Design the foot that carries a ranging unit on the end of an expendable sea-bed anchor. It lies on a horizontal 25 mm square bar, held by two M8 U-bolts that straddle the bar with their legs 38 mm apart. Taking the bar's centreline as datum, a vertical steel post, 42 mm outside and 36 mm inside, stands on the foot 6 mm outboard. The unit, a cylinder 72 mm across, stands beside the post with its axis 63 mm outboard, and its end needs support from below. Post and unit weigh 4 kg together, with their centre of mass 160 mm above the foot; allow 2 g down and sideways at once. It all goes to 6,000 m in sea water and stays there. Fifty a year.

A flat plate does the whole job, so it is laser-cut from 4 mm S235 and the post is welded to it. It is 160 mm wide over the bar, which lets the U-bolts sit 118 mm apart and resist tipping along the bar. Outboard it tapers to a 44 mm nose that reaches 91 mm, well past the unit's axis, so the unit stands on steel.

The worst section is the outboard row of bolt holes, 19 mm from the datum. There 78 N × 160 mm plus 78 N × 44 mm makes 16 N m, and with 136 mm of width left the stress is about 44 MPa. S235 yields at 235 MPa.

The four bolt holes are 9 mm for M8. A 6 mm hole opens inside the post's bore, so that the post drains on deck. All corners are rounded to 3 mm for the hands that carry it.

The part in build123d (millimetres):

```python
"""Bracket plate."""

from build123d import *

CLEAR = {3: 3.4, 4: 4.5, 5: 5.5, 6: 6.6, 8: 9, 10: 11, 12: 13}  # clearance holes, ISO 273
BRACKET_T = 4
BRACKET_HALF = [(80, 30), (80, -27), (22, -91)]  # from the middle of the end bar
U_BOLT_X = 59
U_BOLT_D = 8
U_BOLT_SPAN = 38
DRAIN_D, DRAIN_Y = 6, -18

with BuildPart() as plate:
    with BuildSketch() as blank:
        Polygon(*BRACKET_HALF[::-1], *[(-x, y) for x, y in BRACKET_HALF], align=None)
        fillet(blank.vertices(), 3)
        with GridLocations(2 * U_BOLT_X, U_BOLT_SPAN, 2, 2):
            Circle(CLEAR[U_BOLT_D] / 2, mode=Mode.SUBTRACT)
        with Locations((0, DRAIN_Y)):
            Circle(DRAIN_D / 2, mode=Mode.SUBTRACT)
    extrude(amount=BRACKET_T)

result = plate.part
```
